A post carries the crank bearings of an exercise machine and needs a stay behind it. Origin: on the floor under the crank axle, X forward, Y up.

- The post's rear face is vertical at X = -40. It is 30 wide, with 3 mm corner radii.
- The post stands at Y = 90 on a plate that reaches back to X = -48.
- Behind that plate, the beam's top face is free. It passes Y = 85 at X = 0, rises forward at 5.5 degrees and is 80 wide.
- The post's middle lies 10 mm left of the beam's.
- The crank axle is at Y = 320. Foot thrust and belt pull together push it fore and aft with up to 1,100 N, reversing at each stride.
- Both neighbours are mild steel, to be welded.
- One per machine, 10,000 a year.

I use square steel tube, 20 x 20 x 2, in S235 like its neighbours. At 20 wide it sits on the flat of the 30 mm post and leaves 5 mm at each side. The post's corner radius takes 3 of them, so 2 mm of flat remain for a 2 mm fillet weld, as thick as the brace's wall.

It leans at 50 degrees and meets the post at Y = 170, 80 above the post's foot. Its line then passes 82 mm from that foot. If the brace had to take the whole moment alone, it would carry 1,100 x 230/82 = 3.1 kN, or about 23 MPa on its 137 mm2. The section is therefore set by welding and handling more than by strength.

The lower end lands at X = -121, clear of the post's plate. The centreline is 126 long. The ends are cut 45.5 and 50 degrees from square, which an ordinary mitre saw reaches, and both close flat on their faces. There are no holes. It is coated together with the frame.

CAD program (CadQuery, mm):

```python
"""Post brace. The origin is the middle of its lower end, X runs up the brace and Z to the machine's right.
POST_FOOT is where the brace stands on the beam, from the brief's origin."""

from math import atan2, cos, degrees, dist, radians, sin, tan
import cadquery as cq

REAR_X = -226
FRONT_X = 797
FOOT_BASE = 116
FOOT_SLOPE = 38
FOOT_LIFT = 11
SADDLE_T = 3
SPINE_SEAT = 31
SPINE_H = 30
SPINE_RISE = 5.5
SPINE_FALL = 7.5


def sind(a):
    return sin(radians(a))


def cosd(a):
    return cos(radians(a))


def tand(a):
    return tan(radians(a))


def step(p, length, angle):
    return p[0] + length * cosd(angle), p[1] + length * sind(angle)


def heading(p, q):
    return degrees(atan2(q[1] - p[1], q[0] - p[0]))


def meet(p, a, q, b):
    """Where the line through p at angle a crosses the line through q at angle b."""
    return step(p, dist(p, q) * sind(b - heading(p, q)) / sind(b - a), a)


APEX = FOOT_LIFT + FOOT_BASE * sind(FOOT_SLOPE) * cosd(FOOT_SLOPE)
REAR_SEAT = step(step((REAR_X, APEX), SPINE_SEAT, -FOOT_SLOPE), SADDLE_T, 90 - FOOT_SLOPE)
FRONT_SEAT = step(step((FRONT_X, APEX), SPINE_SEAT, 180 + FOOT_SLOPE), SADDLE_T, 90 + FOOT_SLOPE)
PEAK = meet(REAR_SEAT, SPINE_RISE, FRONT_SEAT, -SPINE_FALL)
REAR_TOP = step(PEAK, SPINE_H / 2, 90 + SPINE_RISE)
POST_KNEE = (-40, 170)
POST_FOOT = meet(POST_KNEE, 50, REAR_TOP, SPINE_RISE)

w, h, wall, r = 20, 20, 2, 3
length = dist(POST_FOOT, POST_KNEE)
# The ends are cut along the spine and along the upright post
start, end = ((heading(POST_FOOT, POST_KNEE) - cut) % 180 - 90 for cut in (SPINE_RISE, 90))


def bar(inset):
    return (
        cq.Workplane("YZ", origin=(-2 * w, 0, 0))
        .rect(w - 2 * inset, h - 2 * inset)
        .extrude(length + 4 * w)
        .edges("|X")
        .fillet(r - inset)
    )


tube = bar(0).cut(bar(wall))

# Side view of the tube between its mitred ends
mitred = (
    cq.Workplane("XY")
    .polyline([
        (-w * tand(start), -w),
        (length - w * tand(end), -w),
        (length + w * tand(end), w),
        (w * tand(start), w),
    ])
    .close()
    .extrude(h, both=True)
)

result = tube.intersect(mitred)
```
